Camera payloads of up to 2 kg hang under our drone from a T-shaped shoe that slides in from the front by hand. Design the socket; 200 a year.

Datum: the socket's top face, z = 0, x toward the tail.
- It hangs by four M3 button-head screws at (-22, ±10) and (10, ±10), put in from below.
- The shoe is 40 mm wide and 3.8 mm thick, with its underside at z = -9.8. Its neck needs a 32 mm opening below.
- On the left a lever 5.8 mm thick turns on an M3 shoulder bolt at x = -9, z = -7.3. Its 4 mm cross pin, at x = 9, drops to z = -8.8 into a notch in the shoe's edge and must rest on the socket there.
- A connector's face stands at x = 14.5.

The shoe may not rattle. Allow 60 N downward for a 3 g landing, and expect grit.

A sliding fit that is used every day, with threads in both sides, calls for a milled aluminium block; black anodising guards the slot against wear.

- The T slot is 40.4 x 4 mm, 0.4 and 0.2 mm over the shoe. Two ball plungers, in M4 threads in the right wall, press the shoe toward the latch and take up the sideways play; the payload's weight keeps it down on the lips.
- The lips under the shoe are 3 mm thick and reach in 4.2 mm. At 30 N each they see about 2 MPa over 44 mm.
- The front of the slot flares at 60 degrees, 2 mm deep at the lips and ceiling and 3.4 mm at the sides, so the shoe finds its way in.
- A 5.4 mm notch from above lets the latch's pin down and gives it a floor at z = -8.8.
- The side walls are 7.8 mm thick, for the bolt's and plungers' threads.
- The screw heads sink 2 mm into the slot's ceiling, clear of the shoe. A window between them saves weight.
- The rear face ends at x = 14, 0.5 mm before the connector.

The part in build123d (millimetres):

```python
"""Receiver. Here z counts from the ground under the drone: the socket's top face lies at z = 244.8."""

import math
from build123d import *

TUBE = 20
TUBE_Z = 271  # height of the drone's tubes above the ground; the socket's top face follows from it
M3 = 3.4
PLATE_T = 1.2
FLOOR = TUBE_Z - TUBE / 2
BELLY = FLOOR - PLATE_T
PAYLOAD_BEAMS = (-22, 10)  # x of the socket's four screws
STUD = 4
FRAME_T = 5
RECEIVER_OFF = 10
FRAME_LOW = BELLY - FRAME_T
RECEIVER, RECEIVER_LIP = (-30, 14, 56, 232, FRAME_LOW - RECEIVER_OFF), (1.5, 2)  # from, to, wide, bottom, top; the lip over its mouth: proud, high
SHOE = (40.4, 32, 235, 239)  # T slot for a payload shoe of 40 x 3.8 with a ramp at its nose and a notch in its edge: wide, mouth, bottom, top
FLARE = (19, 5.5, 60)  # lead-in round the slot's mouth: half the cutter's path, its depth to the cutter's point, included angle
PLUNGERS, PLUNGER = (-22, 6), (4, 9, 2.5, 0.8)  # they press the shoe against the latch's side: where; thread, long, ball, its stroke
RECEIVER_POSTS, RECEIVER_WINDOW = [(x, 10) for x in PAYLOAD_BEAMS], (20, 26)
LATCH_PIVOT = (-9, 237.5)
LATCH_TOOTH = (9, 238)
NOTCH = 5.4


def both(points):
    """Each point and its twin on the other side."""
    return [(x, s * y) for x, y in points for s in (-1, 1)]


def outline(corners, plane=Plane.XY):
    """A sketch through corners (x, y), or (x, y, radius) where they are rounded."""
    points, ends = [Vector(*c[:2]) for c in corners], []
    for k, corner in enumerate(corners):
        at, radius = points[k], corner[2] if len(corner) > 2 else 0
        back, on = (points[k - 1] - at).normalized(), (points[(k + 1) % len(points)] - at).normalized()
        half = math.radians(back.get_angle(on)) / 2
        ends.append((at + back * radius / math.tan(half), at + (back + on).normalized() * radius * (1 / math.sin(half) - 1), at + on * radius / math.tan(half)) if radius else (at,))
    with BuildSketch(plane) as sketch:
        with BuildLine():
            for before, corner in zip(ends[-1:] + ends, ends):
                if (corner[0] - before[-1]).length > 1e-6:
                    Line(before[-1], corner[0])
                if len(corner) > 1:
                    ThreePointArc(*corner)
        make_face()
    return sketch.sketch


def rounded_box(w, h, r, plane=Plane.XY):
    return outline([(-w / 2, -h / 2, r), (w / 2, -h / 2, r), (w / 2, h / 2, r), (-w / 2, h / 2, r)], plane)


def side(y):
    """The plane at this y whose sketch reads (x, z); its normal points to -y."""
    return Plane.XZ.offset(-y)


def rods(d, points, low, high, plane=Plane.XY, mode=Mode.SUBTRACT):
    """Holes, or bosses, at these points of a plane, between two levels."""
    with Locations(*[plane.location * Pos(*p, (low + high) / 2) for p in points]):
        Cylinder(d / 2, abs(high - low), mode=mode)


def block(x, y, z, mode=Mode.ADD):
    """A box between two values on each axis."""
    with Locations((sum(x) / 2, sum(y) / 2, sum(z) / 2)):
        Box(abs(x[1] - x[0]), abs(y[1] - y[0]), abs(z[1] - z[0]), mode=mode)


def bevel(plane, start, end, wide, angle=90):
    """The cut of a pointed cutter that runs between two points, so wide in this plane."""
    with BuildSketch(plane) as top:
        SlotCenterPoint((Vector(*start) + Vector(*end)) / 2, end, wide)
    extrude(top.sketch, (wide / 2 - 0.2) / math.tan(math.radians(angle / 2)), dir=-plane.z_dir, taper=angle / 2, mode=Mode.SUBTRACT)


start, end, wide, bottom, top = RECEIVER
slot, mouth, low, high = SHOE
with BuildPart() as receiver:
    extrude(rounded_box(end - start, wide, 3, Plane(((start + end) / 2, 0, bottom))), top - bottom)
    extrude(rounded_box(end - start, wide, 3, Plane(((start + end) / 2 - RECEIVER_LIP[0], 0, top))), -RECEIVER_LIP[1])
    block((start, end), (-mouth / 2, mouth / 2), (bottom, high), Mode.SUBTRACT)
    block((start, end), (-slot / 2, slot / 2), (low, high), Mode.SUBTRACT)
    with BuildSketch(Plane.XY.offset(top)):  # the latch's tooth rests on the floor of this notch
        SlotCenterPoint((LATCH_TOOTH[0] - 0.2, -wide / 2), (LATCH_TOOTH[0] - 0.2, -mouth / 2 - 1.6), NOTCH)
    extrude(amount=LATCH_TOOTH[1] - STUD / 2 - top, mode=Mode.SUBTRACT)
    extrude(rounded_box(*RECEIVER_WINDOW, 4, Plane((sum(PAYLOAD_BEAMS) / 2, 0, high))), top - high, mode=Mode.SUBTRACT)
    rods(M3, both(RECEIVER_POSTS), high, top)
    rods(6, both(RECEIVER_POSTS), high, high + 2)
    rods(3, [LATCH_PIVOT], slot / 2, wide / 2, side(0))
    rods(PLUNGER[0], [(x, (low + high) / 2) for x in PLUNGERS], -wide / 2, -slot / 2, side(0))
    reach, deep, angle = FLARE
    bevel(Plane((start, 0, (low + high) / 2), x_dir=(0, 1, 0), z_dir=(-1, 0, 0)), (-reach, 0), (reach, 0), 2 * deep * math.tan(math.radians(angle / 2)), angle)

result = receiver.part
```
